A vacuum interrupter is a ceramic tube closed by a steel plate at each end. This part joins tube and plate, and must stay vacuum-tight for the breaker's life.

- Ceramic: alumina, with a flat metallised end face from 104 to 120 mm in diameter.
- Plate: stainless steel, 112 mm across. A spigot on it, 108.8 mm in diameter and 2 mm high, centres the part. The shoulder round the spigot lies 10 mm from the ceramic's face.
- All joints are made in one heat in a vacuum furnace. As they cool, the steel shrinks by about 11 millionths per kelvin more than the alumina, and the ceramic must not crack.
- Outside air presses the plate toward the ceramic.
- Nothing may stand out beyond the plate's edge.
- Two go into each interrupter, 1800 a year in all.

The difficulty is the cooling after the braze. Over 112 mm, the steel plate shrinks by 112 x 0.000011 x 100 = 0.12 mm more than the ceramic for every 100 K. Brazed directly to it, the plate would tear at the brittle alumina.

So a thin ring stands between them on edge. It is Kovar, a nickel alloy that shrinks nearly as little as alumina, so the ring's own shrinkage hardly loads the joint on the ceramic. The wall is only 1.1 mm, and 8 mm of it stands free between ceramic and spigot. That part bends and takes up the plate's movement, but not elastically. From a brazing heat of 800 °C the plate's edge comes in by 112 x 0.000011 x 780 / 2 = 0.48 mm, and 1.1 mm of Kovar yields here after about 0.05 mm. Its bending then loads the ceramic up to the yield point of Kovar, so sample joints must be brazed and leak-tested before the series.

The ring is 112 mm outside, flush with the plate, and 109.8 mm inside, which slides over the cold spigot with 0.5 mm of room all round.

The furnace calls for that much room. Up to 800 °C, steel grows by about 9 millionths per kelvin more than Kovar: 109 x 0.000009 x 780 = 0.77 mm across. A bore of 109 mm would fit the cold spigot more closely, but gives it only 0.2 mm across: the spigot would stretch the ring by nearly 0.6 mm and leave no gap for the braze. The bore of 109.8 mm leaves a wall of 1.1 mm, and 0.1 mm of room all round at brazing heat, so the spigot centres the ring as it grows.

Air presses with π/4 x 112² x 0.1 = 985 N, on 383 mm² of ring: 2.6 MPa, which is very little.

It is sawn from tube, and both ends are ground flat to a height of 10 mm, because the braze needs an even, narrow gap.

The model, in build123d:

```python
"""Seal ring. Brazed edge-on to the metallised ceramic, with which it shrinks as the bottle cools."""

from build123d import *

SEAL_RING_D = 112
SEAL_RING_T = 1.1  # leaves the end plate's spigot room to grow at brazing heat
SEAL_RING_H = 10
STANDING = (Align.CENTER, Align.CENTER, Align.MIN)
CENTRE = [(0, 0)]


def boss(d, z0, z1, at=CENTRE, mode=Mode.ADD):
    with Locations(*[(x, y, z0) for x, y in at]):
        Cylinder(d / 2, z1 - z0, align=STANDING, mode=mode)


def bore(d, z0, z1, at=CENTRE):
    boss(d, z0, z1, at, Mode.SUBTRACT)


d = SEAL_RING_D
inside = SEAL_RING_D - 2 * SEAL_RING_T
length = SEAL_RING_H

with BuildPart() as part:
    boss(d, 0, length)
    bore(inside, 0, length)

result = part.part
```
